The middle of a servo motor's case holds the stator and carries its heat away: up to 60 W, mostly forward into the machine. Datum: shaft axis and the body's front face, z rearward.

- End pieces: faces 79.9 mm apart, spigots 2 long, 52.0 diameter in front and 50.95 behind.
- Stator: 52 outside, z 14.6 to 65.35, bonded in. It enters from the front and must stop at its rear end. A lug 2.8 wide reaches radius 26.8 on +x and sets its angle. The resin behind it is 50.95 in diameter.
- Four 4-40 screws pass at (-16.2, 23.8) and each quarter turn.
- The customer's bolts lie on a 47.15 square just ahead. Their heads or nuts need 9 mm.

Keep within 57.2 square. Peak torque on the stator is 2 N m. Annual need: 1,000.

Fins along the whole length suit an extrusion: about 80 m of 6063 profile a year, sawn to length. Milling the 28 grooves would mean 2.2 m of narrow slot per body.

Both spigot bores and the stator's seat are cut in one chucking. The bore is 52.05 mm, which leaves a 0.025 mm glue film, and steps to 51 mm at z 65.35 to stop the stack. A 3 mm keyway for the lug is broached right through.

The grooves are 1.7 mm wide and 0.6 to 4.8 mm deep. Their floors follow the bore and leave about 2.5 mm of wall. An 11.5 mm band stays flat in each face, so the keyway still has 1.6 mm over it.

The corners are hollowed to R4.6 about the customer's bolts. A wide land in each face takes a 3.5 mm screw hole, with about 1 mm of metal round it at the thinnest.

CAD program (CadQuery, mm):

```python
"""Finned body."""

import math
import cadquery as cq

EDGE_BREAK = 0.3
FRAME = 57.2
HALF = FRAME / 2
FLANGE_T = 8.4
BODY_L = 79.9
BOLT_SQUARE = 47.15
FACE_W = 38
GROOVE_W, GROOVE_FIRST, GROOVE_PITCH = 1.7, 6.6, 3.35
GROOVE_DEPTHS = (0.6, 1.6, 3, 4.8)  # the floors follow the tube
FIN_R = 0.25
CASE_SCREW_AT = (-16.2, 23.8)
CASE_SCREW_HOLE = 3.5
STATOR_BORE, REAR_BORE = 52.05, 51
STATOR_KEYWAY_W, STATOR_KEYWAY_TO = 3, 27
LAMINATION_T = 0.35
LAMINATIONS = 145
STACK_L = LAMINATIONS * LAMINATION_T
X_STACK = 23


def polar(radius, angle):
    return radius * math.cos(math.radians(angle)), radius * math.sin(math.radians(angle))


def square(side):
    return [(sx * side / 2, sy * side / 2) for sx, sy in ((1, 1), (-1, 1), (-1, -1), (1, -1))]


CASE_SCREWS = [polar(math.hypot(*CASE_SCREW_AT), math.degrees(math.atan2(*CASE_SCREW_AT[::-1])) + 90 * k) for k in range(4)]


def extrusion():
    """The extrusion: each face has four grooves, a flat band, three grooves and a land."""
    hollow = FRAME - FACE_W
    grooves = [(side * (GROOVE_FIRST + k * GROOVE_PITCH), deep) for side, count in ((1, 4), (-1, 3)) for k, deep in enumerate(GROOVE_DEPTHS[:count])]
    corners = (
        cq.Workplane("XY")
        .pushPoints(square(FRAME))
        .rect(hollow, hollow)
        .extrude(BODY_L)
        .edges("|Z")
        .fillet((BOLT_SQUARE - FACE_W) / 2)
    )
    section = cq.Workplane("XY").rect(FRAME, FRAME).extrude(BODY_L).cut(corners)
    for across, deep in grooves:
        groove = (
            cq.Workplane("XY")
            .center(across, HALF)
            .rect(GROOVE_W, 2 * deep)
            .extrude(BODY_L)
            .edges("|Z")
            .fillet(FIN_R)
        )
        for angle in (0, 90, 180, 270):
            section = section.cut(groove.rotate((0, 0, 0), (0, 0, 1), angle))
    return (
        section.edges("|Z")
        .filter(lambda e: max(abs(e.Center().x), abs(e.Center().y)) > HALF - 1e-4)
        .fillet(FIN_R)
    )


STATOR_SEAT = X_STACK + STACK_L - FLANGE_T

body = (
    extrusion()
    .cut(cq.Workplane("XY").circle(REAR_BORE / 2).extrude(BODY_L))
    .cut(cq.Workplane("XY").circle(STATOR_BORE / 2).extrude(STATOR_SEAT))
)
body = (
    body.faces("<Z or >Z")
    .edges("%CIRCLE")
    .filter(lambda e: e.radius() > REAR_BORE / 2 - 1e-4)
    .chamfer(EDGE_BREAK)
)
body = body.cut(
    cq.Workplane("XY").box(STATOR_KEYWAY_TO, STATOR_KEYWAY_W, BODY_L, centered=(False, True, False))
)
body = body.cut(
    cq.Workplane("XY").pushPoints(CASE_SCREWS).circle(CASE_SCREW_HOLE / 2).extrude(BODY_L)
)

result = body
```
